Left cover of a toy's geared drive, 50,000 a year. Datum: the axle's axis at the seam; x forward, y up, depth to the left; mm.

- Right half: x -12.5 to 17.5, y -19 to 55, corners 4; turret 11 wide about x 2.5, up to y 65. Recesses 4.75 across, 1 deep, at (13.2, 34.3), (-8.2, 34.3), (2.5, -14.6); 2.2 screws come through to depth 5.
- Base: its socket allows a depth of 14.1.
- Axle: 3 across, leaves here; a sleeve turns from 14.25.
- Steel pins, 2 across, end at depth 4.1 at (2.5, 27), 7.7 at (0.4, 17.2), 11.0 at (7.1, 9.1). Their gears end at -1.5, 2.1 and 5.4.
- Motor can: 24.4 across, 12.3 high, upright on y 38.5, axis at x 2.5, depth -4. A brush holder centred on its top, 7 along x, 20 along the depth and 1.2 high, keys it.
- Motor leads: two, 1.1 across, leave side by side through the turret's top at x 2.5, gripped between the halves.
- Body: a tongue grips a rail at x -8.5 to -7, y 55 to 58; the tongue lies at depth 2.5 to 7.5.

Gear forces reach 3 N.

The cover has to hold pin ends, an axle and half a motor, all reached from the seam, so it is one ABS moulding that opens along the axle. It is 14 mm deep with 1.5 mm walls, just inside the socket.

Three bosses rise 1 mm past the seam. At 4.6 mm across they fit the recesses of the other half and line up the bearings before any screw is in. Their 1.65 mm pilots run 7 mm deep, so the screws cut their own thread and don't bottom.

The pin bosses stop 0.15 to 0.25 mm from their gears, and the 2.1 mm holes take more than 5 mm of each pin. The first boss stands out past the seam, because its gear ends short of it. The axle runs in a 3.2 mm bore, 3.5 mm long, which lies inside the wall because the sleeve turns close outside.

Cradles hold the can's near side, and a rail on top takes the tongue.

The part in CadQuery (millimetres):

```python
"""Gearbox left shell. Z points to the right from the seam, so the brief's depth is -z here."""

from math import acos, atan2, cos, degrees, dist, radians, sin, tan
import cadquery as cq

WALL = 1.5
RIB = 1.2
FINE_DRAFT = 0.6  # on ribs, bores and guiding faces
PLAY = 0.25  # running clearance, on the diameter or at each end
SLIP = 0.15  # clearance of what is only located
LEAD = 0.3  # lead-in chamfer
SCREW_L = 8
PILOT_D = 1.65
SCREW_FLOOR = 2
PILOT_DEPTH = SCREW_L - SCREW_FLOOR + 1
SCREW_BOSS_D, SPIGOT_H = 4.6, 1
NIP, NIP_W = 0.9, 2.6  # the gap that grips a pair of leads where they leave a case
DECK_Z = 16
MODULE = 0.5
SHIFT = 0.3
MOTOR_TEETH = 8
SMALL_TEETH = 10
SECOND_TEETH = 30
THIRD_TEETH = 32
OUTPUT_TEETH = 36
FACE = 2.5
SMALL_FACE = 4.4
GEAR_GAP = 0.8
CROWN_T = 1.6
CROWN_PLAY = 0.15
CROWN_PINION_L = 5.3
PIN_L = 18
PIN_HOLE_D = 2.1
PIN_BOSS_D = 4.4
PIN_CORE_D = 2.4
AXLE_D = 3
MOTOR = dict(d=24.4, body=12.3)
BRUSH_HOLDER = (7, 20, 1.2)
AXLE_Z, SEAM_Y = 35, 2
CASE_X, CASE_W, CASE_TOP, CASE_R, CASE_EDGE = 2.5, 30, 55, 4, 2.5
CASE_FOOT = DECK_Z - AXLE_Z
CASE_DEPTH, TURRET_DEPTH = 14, 3.5
TURRET_W, TURRET_TOP, TURRET_R = 11, 65, 2.5
CASE_SCREWS = [(CASE_X + 10.7, 34.3), (CASE_X - 10.7, 34.3), (CASE_X, -14.6)]
RIDGE_X, RIDGE_H, RIDGE_Y = -8.5, 3, 10  # on the gearbox's top, for the body's tongues
BEARING_L = 3.5
MOTOR_Y, MOTOR_Z, CRADLE_Y, CRADLE_PLAY = 38.5, 4, (41.5, 46.5), 0.05
KEEPER_X = (BRUSH_HOLDER[0] + WALL) / 2
CROWN_AT, SECOND_LEAN = (CASE_X, 27), 12
CROWN_Z = MOTOR_Z + MODULE * (MOTOR_TEETH / 2 + SHIFT + 1.25) + CROWN_T
SECOND_Z = CROWN_Z - CROWN_T - CROWN_PINION_L + GEAR_GAP + FACE
THIRD_Z = SECOND_Z - FACE - GEAR_GAP


def polar(r, angle, about=(0, 0)):
    return about[0] + r * cos(radians(angle)), about[1] + r * sin(radians(angle))


def bearing(a, b):
    return degrees(atan2(b[1] - a[1], b[0] - a[0]))


def meet(a, ra, b, rb, side):
    """The point ra from a and rb from b, to the left (1) or the right (-1) of the line from a to b."""
    d = dist(a, b)
    return polar(ra, bearing(a, b) + side * degrees(acos((ra**2 + d**2 - rb**2) / (2 * ra * d))), a)


def centres(teeth, mate=SMALL_TEETH):
    return MODULE * (teeth + mate) / 2


def slope(length, draft=FINE_DRAFT):
    return length * tan(radians(draft))


SECOND_AT = polar(centres(SECOND_TEETH), -90 - SECOND_LEAN, CROWN_AT)
THIRD_AT = meet((0, 0), centres(OUTPUT_TEETH), SECOND_AT, centres(THIRD_TEETH), -1)
GEAR_L = FACE + SMALL_FACE
CASE_GEARS = [(CROWN_AT, CROWN_Z, CROWN_T + CROWN_PINION_L), (SECOND_AT, SECOND_Z, GEAR_L), (THIRD_AT, THIRD_Z, GEAR_L)]


def oblong(x0, x1, y0, y1, z0, z1, r=0, draft=FINE_DRAFT):
    """A block from z0 to z1, with corners of radius r; it narrows by the draft on the way."""
    outline = cq.Sketch().rect(x1 - x0, y1 - y0)
    if r:
        outline = outline.vertices().fillet(r)
    block = cq.Workplane("XY").placeSketch(outline).extrude(abs(z1 - z0), taper=draft)
    if z1 < z0:
        block = block.mirror("XY")
    return block.translate(((x0 + x1) / 2, (y0 + y1) / 2, z0))


def turned(points, at):
    """Revolves an outline of (radius, z) about the upright axis through a point."""
    return cq.Workplane("XZ").polyline(points).close().revolve(360, (0, 0, 0), (0, 1, 0)).translate((*at, 0))


def post(at, z0, z1, d, draft=FINE_DRAFT, lead=0):
    """A boss or peg from its root at z0 to its tip at z1, where it is d across."""
    way = 1 if z1 > z0 else -1
    tip = [(d / 2, z1 - way * lead), (d / 2 - lead, z1)] if lead else [(d / 2, z1)]
    return turned([(0, z0), (d / 2 + slope(abs(z1 - z0), draft), z0), *tip, (0, z1)], at)


def bore(at, z0, z1, d, draft=0, lead=LEAD):
    """A cored hole from its chamfered mouth at z0 to z1, where it is d across."""
    way, mouth = 1 if z1 > z0 else -1, d / 2 + slope(abs(z1 - z0), draft)
    start = [(mouth + lead, z0), (mouth, z0 + way * lead)] if lead else [(mouth, z0)]
    return turned([(0, z0), *start, (d / 2, z1), (0, z1)], at)


def case_block(inset=0):
    """The left half of the gearbox as one solid; with an inset, the room in it."""
    case = (
        oblong(CASE_X - CASE_W / 2 + inset, CASE_X + CASE_W / 2 - inset, CASE_FOOT + inset, CASE_TOP - inset,
               0, inset - CASE_DEPTH, CASE_R - inset)
        .faces("<Z").edges().fillet(CASE_EDGE - inset)
    )
    turret = (
        oblong(CASE_X - TURRET_W / 2 + inset, CASE_X + TURRET_W / 2 - inset, CASE_TOP - 2 * CASE_R, TURRET_TOP - inset,
               0, inset - TURRET_DEPTH, TURRET_R - inset)
        .faces("<Z").edges().fillet(2 - inset)
    )
    return case.union(turret)


depth = CASE_DEPTH
x0, x1 = CASE_X - CASE_W / 2, CASE_X + CASE_W / 2
motor_top = MOTOR_Y + MOTOR["body"]

# shelf, cradles and keepers round the motor
ribs = oblong(x0, x1, MOTOR_Y - WALL, MOTOR_Y, -depth, 0)
for y in CRADLE_Y:
    ribs = ribs.union(oblong(x0, x1, y - WALL / 2, y + WALL / 2, -depth, 0))

# a round bottom on two flanks that lean out on their way up
seat_r, seat_lean, seat_rise = (MOTOR["d"] + CRADLE_PLAY) / 2, 2, MOTOR_Z + 1
x, y = polar(seat_r, seat_lean)
top_x = x + slope(seat_rise + y, seat_lean)
motor_seat = (
    cq.Workplane("XZ", origin=(CASE_X, MOTOR_Y, MOTOR_Z))
    .moveTo(-x, -y)
    .lineTo(-top_x, seat_rise)
    .lineTo(top_x, seat_rise)
    .lineTo(x, -y)
    .threePointArc((0, -seat_r), (-x, -y))
    .close()
    .extrude(-MOTOR["body"])
)
ribs = ribs.cut(motor_seat)
for x in (CASE_X - KEEPER_X, CASE_X + KEEPER_X):
    ribs = ribs.union(oblong(x - WALL / 2, x + WALL / 2, motor_top + SLIP, CASE_TOP, -depth, MOTOR_Z - 5))

room = case_block(WALL).cut(ribs)
for at in CASE_SCREWS:
    room = room.cut(post(at, -depth, 0, SCREW_BOSS_D + 1.6))

shell = (
    case_block()
    .union(oblong(RIDGE_X, RIDGE_X + WALL, CASE_TOP - 1, CASE_TOP + RIDGE_H, 0, SEAM_Y - RIDGE_Y))
    .cut(room)
)

for at, top, length in CASE_GEARS:
    seat = top - length - (CROWN_PLAY if at == CROWN_AT else PLAY)
    end = top - length / 2 - (PIN_L / 2 + 0.2)
    shell = (
        shell.union(post(at, WALL - depth, seat, PIN_BOSS_D))
        .cut(bore(at, seat, end, PIN_HOLE_D))
        .cut(bore(at, -depth, end - RIB, PIN_CORE_D, draft=FINE_DRAFT, lead=0))
    )

turret_notch = oblong(CASE_X - NIP_W / 2, CASE_X + NIP_W / 2, TURRET_TOP - 2 * WALL, TURRET_TOP + 2, 0, -NIP / 2, draft=0)
shell = shell.cut(turret_notch)

for at in CASE_SCREWS:
    shell = (
        shell.union(post(at, 0, SPIGOT_H, SCREW_BOSS_D, draft=0, lead=LEAD))
        .cut(bore(at, SPIGOT_H, SPIGOT_H - PILOT_DEPTH, PILOT_D, draft=FINE_DRAFT))
        .cut(bore(at, -depth, SPIGOT_H - PILOT_DEPTH - RIB, SCREW_BOSS_D - 1, draft=FINE_DRAFT, lead=0))
    )

shell = (
    shell.union(post((0, 0), WALL - depth, BEARING_L - depth, AXLE_D + 2 * WALL))
    .cut(bore((0, 0), BEARING_L - depth, -depth, AXLE_D + 0.2))
)

result = shell
```
